Please design the housing of a pneumatic gate nipper, 1,500 a year. Distances run back from the jaw pivot, on the centreline.

- Jaw set: 17 mm thick, hub radius 17, enters from the front. Its pivot sits in two bushes, 8.02 mm outside and 6.3 long, flanges seated 30 apart. It pushes forward with 1,100 N.
- Piston: 50 mm guide rings, 0.6 MPa behind it. Its rim, 38 to 41 mm across, must stop at 32.
- Return spring: 47.5 mm outside, seated at 34.
- Cap: seats at 135; M52 x 1 spigot 12 long, 52.7 pilot, O-ring 49.5 x 2 in a 49.6 groove.
- Brackets: four M5 on 60 x 46 on every side; two M5 through bolts, 40 apart, at 28.

The moulding's face leans 30° to the centreline. It passes 27.5 mm beside the pivot and comes closer toward the front. Stay within 65 mm square.

In a 56 mm square, a 50 mm bore leaves 3 mm at mid-side, and 1.6 mm at the cap's seal, where 0.6 MPa gives only 10 MPa. 6061-T6 is ample and light. Bore, spring seat and thread are cut in one chucking to keep them in line, then the sides are milled and the body anodised.

At full width the front would strike the moulding, so R13 coves narrow it to a 30 mm fork. A 17.1 mm slot leaves cheeks of 6.45 mm. It runs into the bore and also vents the spring's room.

The M5 holes lie in the corners, their drillings 1 mm from the bore. Holes from neighbouring sides would meet, so one pair of patterns sits 10 mm further forward.

A 48.5 mm seat centres the spring. Ahead of it, a flat ring from 37 to 43 mm across catches the piston's rim. At the rear, a 52.8 mm counterbore squeezes the cap's O-ring by 20%.

CAD program (FreeCAD, mm):

```python
"""Body."""

import FreeCAD as App
import Part
from FreeCAD import Vector
from math import radians, tan


def tand(angle):
    return tan(radians(angle))


LEAD_IN = 0.5
POINT_ANGLE = 118
SIDE = 56
HALF = SIDE / 2
EDGE_BREAK = 0.5
NOSE_X = -10
NOSE_LENGTH = 35
SQUARE_LENGTH = 110
SHOULDER_X = NOSE_X + NOSE_LENGTH
REAR_X = SHOULDER_X + SQUARE_LENGTH
NOSE_HEIGHT = 29
NOSE_R = 3
FORK_WIDTH = 30
COVE_R = (SIDE - FORK_WIDTH) / 2
SLOT_WIDTH = 17.1
SLOT_END_X = SHOULDER_X + 8
REAR_FACE_D = 63
FRONT_HOLE_D = 5.3  # drilled right through
FRONT_HOLE_SINK = 7
FRONT_HOLE_X = SHOULDER_X + 3
FRONT_HOLE_SPAN = 40
MOUNT_D, MOUNT_PITCH, MOUNT_DEPTH, MOUNT_DRILL_DEPTH, MOUNT_SINK = 5, 0.8, 11, 12.5, 6
MOUNT_ALONG, MOUNT_ACROSS = 60, 46
MOUNT_CHEEK_X = REAR_X - 20 - MOUNT_ALONG / 2
MOUNT_SLOT_X = REAR_X - 30 - MOUNT_ALONG / 2
BORE_D = 50
SPRING_SEAT_X = 34
SPRING_SEAT_D, SPRING_SEAT_DEPTH = 48.5, 3  # centres the spring's end coil and keeps the others off the bore
THROAT_D = 43
STOP_X, STOP_D = 32, 37  # flat ring on which the piston's rim lands when worn jaws let it run on, or the jaws are out
CAP_THREAD_D, CAP_THREAD_PITCH = 52, 1
CAP_THREAD_CORE = CAP_THREAD_D - CAP_THREAD_PITCH
SEAL_BORE_D, SEAL_BORE_DEPTH = 52.8, 4.5
SEAL_LEAD = 1  # ramp that takes the cap seal in; its mouth is wider than the free ring
RELIEF_D, RELIEF_WIDTH = 52.4, 1.5
RELIEF_X = REAR_X - 13
BORE_LEAD = 1.4  # ramp that takes the piston's seal and guide rings into the bore
BUSH_D = 8


def point_length(d):
    return d / 2 / tand(POINT_ANGLE / 2)


def turned(profile):
    """A half section (r, z) revolved about z."""
    points = [Vector(r, 0, z) for r, z in profile]
    face = Part.Face(Part.makePolygon(points + points[:1]))
    return face.revolve(Vector(0, 0, 0), Vector(0, 0, 1), 360)


def tapped_hole(d, depth, drill, drill_depth, sink):
    """The room of a countersunk blind thread that enters at z = 0."""
    return turned([(0, 0), (sink / 2, 0), (d / 2, (d - sink) / 2), (d / 2, -depth), (drill / 2, -depth),
                   (drill / 2, -drill_depth), (0, -drill_depth - point_length(drill))])


def through_hole(d, sink, length):
    """The room of a hole along z, centred on the origin and countersunk at both ends."""
    end = length / 2
    straight = end - (sink - d) / 2
    return turned([(0, -end), (sink / 2, -end), (d / 2, -straight),
                   (d / 2, straight), (sink / 2, end), (0, end)])


def bore_profile():
    """(r, x) of the cylinder, from its mouth to the drill's point."""
    return [(SEAL_BORE_D / 2 + LEAD_IN, REAR_X), (SEAL_BORE_D / 2, REAR_X - SEAL_LEAD),
            (SEAL_BORE_D / 2, REAR_X - SEAL_BORE_DEPTH), (CAP_THREAD_D / 2, REAR_X - SEAL_BORE_DEPTH - LEAD_IN),
            (CAP_THREAD_D / 2, RELIEF_X + RELIEF_WIDTH), (RELIEF_D / 2, RELIEF_X + RELIEF_WIDTH),
            (RELIEF_D / 2, RELIEF_X), (CAP_THREAD_CORE / 2, RELIEF_X), (BORE_D / 2, RELIEF_X - BORE_LEAD),
            (BORE_D / 2, SPRING_SEAT_X + SPRING_SEAT_DEPTH + BORE_LEAD), (SPRING_SEAT_D / 2, SPRING_SEAT_X + SPRING_SEAT_DEPTH),
            (SPRING_SEAT_D / 2, SPRING_SEAT_X), (THROAT_D / 2, SPRING_SEAT_X), (THROAT_D / 2, STOP_X),
            (STOP_D / 2, STOP_X), (0, STOP_X - point_length(STOP_D))]


def body_outline():
    """The body seen along the pivot, as a prism along y."""
    points = [Vector(x, -SIDE, z) for x, z in (
        (NOSE_X, -NOSE_HEIGHT / 2), (SHOULDER_X, -HALF), (REAR_X, -HALF), (REAR_X, HALF),
        (SHOULDER_X, HALF), (NOSE_X, NOSE_HEIGHT / 2))]
    prism = Part.Face(Part.makePolygon(points + points[:1])).extrude(Vector(0, 2 * SIDE, 0))
    corners = [e for e in prism.Edges if abs(e.CenterOfMass.x - NOSE_X) < 0.01 and e.Length > SIDE]
    return prism.makeFillet(NOSE_R, corners)


def cove(way):
    """The room beside the fork, on the side of y that way points to."""
    start_x, centre_x, y = NOSE_X - 1, SHOULDER_X - COVE_R, way * HALF
    a = Vector(start_x, y - COVE_R, -SIDE)
    b = Vector(centre_x, y - COVE_R, -SIDE)
    c = Vector(centre_x, y + COVE_R, -SIDE)
    d = Vector(start_x, y + COVE_R, -SIDE)
    wire = Part.Wire([Part.makeLine(a, b),
                      Part.Arc(b, Vector(SHOULDER_X, y, -SIDE), c).toShape(),
                      Part.makeLine(c, d),
                      Part.makeLine(d, a)])
    return Part.Face(wire).extrude(Vector(0, 0, 2 * SIDE))


def fork_slot():
    """The room between the cheeks, flared at the nose."""
    half = SLOT_WIDTH / 2
    points = [Vector(x, y, -SIDE) for x, y in (
        (NOSE_X - LEAD_IN, -half - 2 * LEAD_IN), (NOSE_X + LEAD_IN, -half), (SLOT_END_X, -half),
        (SLOT_END_X, half), (NOSE_X + LEAD_IN, half), (NOSE_X - LEAD_IN, half + 2 * LEAD_IN))]
    return Part.Face(Part.makePolygon(points + points[:1])).extrude(Vector(0, 0, 2 * SIDE))


mount = tapped_hole(MOUNT_D, MOUNT_DEPTH, MOUNT_D - MOUNT_PITCH, MOUNT_DRILL_DEPTH, MOUNT_SINK)
outline = body_outline()
bar = Part.makeBox(REAR_X - NOSE_X, SIDE, SIDE, Vector(NOSE_X, -HALF, -HALF))
bar = bar.makeChamfer(EDGE_BREAK, [e for e in bar.Edges if e.Length > SIDE + 1])

# Tapered nose
body = bar.common(outline)

# Cheeks with their coves, and the slot with its lead-in
body = body.cut([cove(-1), cove(1), fork_slot()])

# Cylinder, and the bevel of the rear corners
bore = turned([(0, REAR_X)] + bore_profile())
bevel = turned([(REAR_FACE_D / 2, REAR_X), (REAR_FACE_D / 2 + HALF, REAR_X),
                (REAR_FACE_D / 2 + HALF, REAR_X - HALF)])
for tool in (bore, bevel):
    body = body.cut(tool.rotated(Vector(0, 0, 0), Vector(0, 1, 0), 90))

# Mounting holes
holes = []
for way in (-1, 1):
    to_cheek = App.Rotation(Vector(0, 0, 1), Vector(0, way, 0))
    to_slot = App.Rotation(Vector(1, 0, 0), 0 if way > 0 else 180)
    for along in (-MOUNT_ALONG / 2, MOUNT_ALONG / 2):
        for across in (-MOUNT_ACROSS / 2, MOUNT_ACROSS / 2):
            for position, rotation in (
                    (Vector(MOUNT_CHEEK_X + along, way * HALF, across), to_cheek),
                    (Vector(MOUNT_SLOT_X + along, across, way * HALF), to_slot)):
                holes.append(mount.transformed(App.Placement(position, rotation).toMatrix()))

front_hole = through_hole(FRONT_HOLE_D, FRONT_HOLE_SINK, SIDE)
for y in (-FRONT_HOLE_SPAN / 2, FRONT_HOLE_SPAN / 2):
    holes.append(front_hole.translated(Vector(FRONT_HOLE_X, y, 0)))

# Seats of the bushes
bush_seat = through_hole(BUSH_D, BUSH_D + LEAD_IN, FORK_WIDTH)
holes.append(bush_seat.rotated(Vector(0, 0, 0), Vector(1, 0, 0), 90))
body = body.cut(holes)

result = body
Part.show(result)
```
